- Closes one side of a robot's wrist fork, over a belt drive.
- Datum: the wrist axis in the fork's side face; y toward the forearm, z up, x outward.
- Fork: nose radius 46 mm, 92 mm high up to y = 100 and 104 mm from y = 116, ending at y = 208. There the forearm's end face stands out to x = 20. M3 threads at y, z = (−40.5, 0), (0, ±40.5), (96, −40.5), (140, −46.5), (182, 46.5).
- Pulleys 28 mm across at (0, 0) and (162, −22), reaching x = 9.
- A bearing's outer ring, 65 mm, lies 4 mm deep in the fork and must not creep out.
- A network socket at y = 121, z 16.5 to 33.5, reaches x = 18.3; its plug comes from the wrist side.
- Within 73 mm of the wrist axis a cable tab sweeps past at x = 19.
- 20 a year, no tooling.

With no money for a mould, the cover is sintered in PA12, smoothed and painted. That also lets one piece do three jobs.

As a cover, it is a 2 mm shell that follows the fork's outline. At the wrist it stands out 12 mm, which leaves 1 mm over the pulley and keeps clear of the sweeping tab. Toward the motor it grows to 21 mm, enough for the socket.

As a keeper, it has a collar, 64 mm outside and 60 mm inside, that dips 3.7 mm into the bearing's seat. It stops 0.3 mm short of the outer ring, so it does not press, but the ring cannot walk out. A gap 44 mm wide lets the belt through.

For the socket, a step in the upper side gives the plug a straight way in, and a window frames the opening.

Six M3 screws sit in wells and clamp 3 mm of nylon, so short screws are enough.

At the rear the cover stops 1 mm short of the fork's end, at y = 207. If it went on to y = 208, it would lie hard against the forearm's end face, with no gap for paint or the spread of sintering, and might not go on. The rear screw, at y = 182, places that wall: 0.2 mm of play in its hole, 0.3 mm of spread over the 25 mm between them and 0.1 mm of paint take up 0.6 mm of the gap.

The model, in build123d:

```python
"""Fork cover near. The origin is the wrist's centre, 42 mm inside the fork's side face; the axes point as in the brief."""

from build123d import *

CLEAR = {2.5: 2.9, 3: 3.4, 4: 4.5, 5: 5.5, 6: 6.6, 8: 9, 10: 11, 12: 13.5}
HEAD_D = {2.5: 4.5, 3: 5.5, 4: 7, 5: 8.5, 6: 10, 8: 13, 10: 16, 12: 18}  # ISO 4762
ADD, CUT, KEEP = Mode.ADD, Mode.SUBTRACT, Mode.INTERSECT
PLAN, SIDE, FRONT = Plane.XY, Plane.YZ, Plane.XZ
MIDDLE = [(0, 0)]
VIEWS = {"+X": ((0, 1, 0), (1, 0, 0)), "-X": ((0, -1, 0), (-1, 0, 0)), "+Y": ((-1, 0, 0), (0, 1, 0)),
         "-Y": ((1, 0, 0), (0, -1, 0)), "+Z": ((1, 0, 0), (0, 0, 1)), "-Z": ((-1, 0, 0), (0, 0, -1))}


def face(way, x=0, y=0, z=0):
    """The plane through a point that looks that way; its first axis runs to the right as seen from outside."""
    return Plane((x, y, z), *VIEWS[way])


def moved(plane, u=0, v=0, w=0, turn=0):
    """A plane shifted along its own axes, and turned about its normal."""
    return Plane(plane.location * Location((u, v, w), (0, 0, turn)))


def outline(*points):
    """A polygon; a third number at a corner rounds it."""
    if sum(a[0] * b[1] - a[1] * b[0] for a, b in zip(points, points[1:] + points[:1])) < 0:
        points = points[::-1]
    with BuildSketch() as shape:
        Polygon(*[p[:2] for p in points], align=None)
        for p in points:
            if len(p) > 2:
                fillet(shape.vertices().sort_by_distance((p[0], p[1], 0))[0], p[2])
    return shape.sketch


def oblong(u0, u1, v0, v1, r=0):
    w, h = abs(u1 - u0), abs(v1 - v0)
    with BuildSketch() as shape:
        with Locations(((u0 + u1) / 2, (v0 + v1) / 2)):
            if r > min(w, h) / 2 - 1e-6:
                SlotOverall(max(w, h), min(w, h), rotation=90 * (h > w))
            elif r:
                RectangleRounded(w, h, r)
            else:
                Rectangle(w, h)
    return shape.sketch


def discs(d, points=MIDDLE):
    with BuildSketch() as shape:
        with Locations(*points):
            Circle(d / 2)
    return shape.sketch


def pad(plane, sketch, start, end, mode=ADD):
    """Extrudes a sketch on a plane, from one height to another."""
    return extrude(plane.offset(min(start, end)) * sketch, amount=abs(end - start), dir=plane.z_dir, mode=mode)


def octagon(half, low, high, cut_u, cut_v, r):
    right = [(half - cut_u, low), (half, low + cut_v), (half, high - cut_v), (half - cut_u, high)]
    return outline(*[(u, v, r) for u, v in right], *[(-u, v, r) for u, v in right[::-1]])


SUPPORT = (50, 65, 7)  # bearing 6810


def hollow_cover(outer, room, on, holes, m, grip):
    """A shell, with a boss and a well for each screw."""
    with BuildPart() as inside:
        add(room)
        pad(on, discs(HEAD_D[m] + 5.5, holes), -2, 90, CUT)
    with BuildPart() as cover:
        add(outer)
        add(inside.part, mode=CUT)
        pad(on, discs(HEAD_D[m] + 2, holes), grip, 90, CUT)
        pad(on, discs(CLEAR[m], holes), 0, grip, CUT)
    return cover.part


FORK_ROOT = 208
REAR_GAP = 1  # between the cover's rear wall and the forearm's end face
NOSE_R = 46
FORK_SIDE = 42
FORK_HIGH = 52
WRIST_SUPPORT_DEEP = 11  # the seat of the J5 support bearing
FORK_NEAR = face("+X", FORK_SIDE)
FORK_COVER_HOLES = [(-40.5, 0), (0, 40.5), (0, -40.5), (96, -40.5), (182, 46.5), (140, -46.5)]
JACK_FACE = moved(FORK_NEAR, 121, 25)


def fork_outline(inset=0):
    r, high, end = NOSE_R - inset, FORK_HIGH - inset, FORK_ROOT - REAR_GAP - inset
    with BuildSketch() as shape:
        with BuildLine():
            Polyline((0, -r), (100, -r), (116, -high), (end, -high), (end, high), (116, high), (100, r), (0, r))
            ThreePointArc((0, r), (-r, 0), (0, -r))
        make_face()
    return shape.sketch


def fork_cap(inset, stepped):
    """A side cover's body: slim at the wrist, full over the motors, with a step for the socket."""
    low, slim, full, high = FORK_SIDE - bool(inset), 54 - inset, 63 - inset, FORK_HIGH - inset
    with BuildPart() as cap:
        pad(SIDE, fork_outline(inset), low, full)
        pad(PLAN, outline((30, -60), (slim - 12, inset - NOSE_R - 8), (slim, inset - NOSE_R + 4), (slim, 20, 60), (full, 125, 60), (full, 220), (30, 220)), -60, 60, KEEP)
        pad(FRONT, octagon(full + 0.5, -high - 0.5, high + 0.5, 16 - inset / 2, 16 - inset / 2, 6), -220, 60, KEEP)
        if stepped:
            pad(SIDE, oblong(40 - inset, 118 + inset, 14 - inset, 70, 4), 46 - inset, 70, CUT)
    return cap.part


FORK_COVER_SEAT = 3
KEEPER_GAP, KEEPER_MOUTH = 0.3, 22  # a collar in the near cover keeps the J5 support bearing in its seat; it is open toward the belt


def fork_cover(stepped):
    return hollow_cover(fork_cap(0, stepped), fork_cap(2, stepped), FORK_NEAR, FORK_COVER_HOLES, 3, FORK_COVER_SEAT)


low = SUPPORT[2] + KEEPER_GAP - WRIST_SUPPORT_DEEP
with BuildPart() as keeper:
    pad(FORK_NEAR, discs(SUPPORT[1] - 1), 0, 20)
    add(fork_cap(1, False), mode=KEEP)
    pad(FORK_NEAR, discs(SUPPORT[1] - 1), low, 0)
    pad(FORK_NEAR, discs(SUPPORT[1] - 5), low, 20, CUT)
    pad(FORK_NEAR, oblong(0, NOSE_R, -KEEPER_MOUTH, KEEPER_MOUTH), low, 20, CUT)
with BuildPart() as cover:
    add(fork_cover(True))
    add(keeper.part)
    pad(JACK_FACE, oblong(-5, 0, -8, 8), 4.2, 18.5, CUT)  # window of the network socket

result = cover.part
```
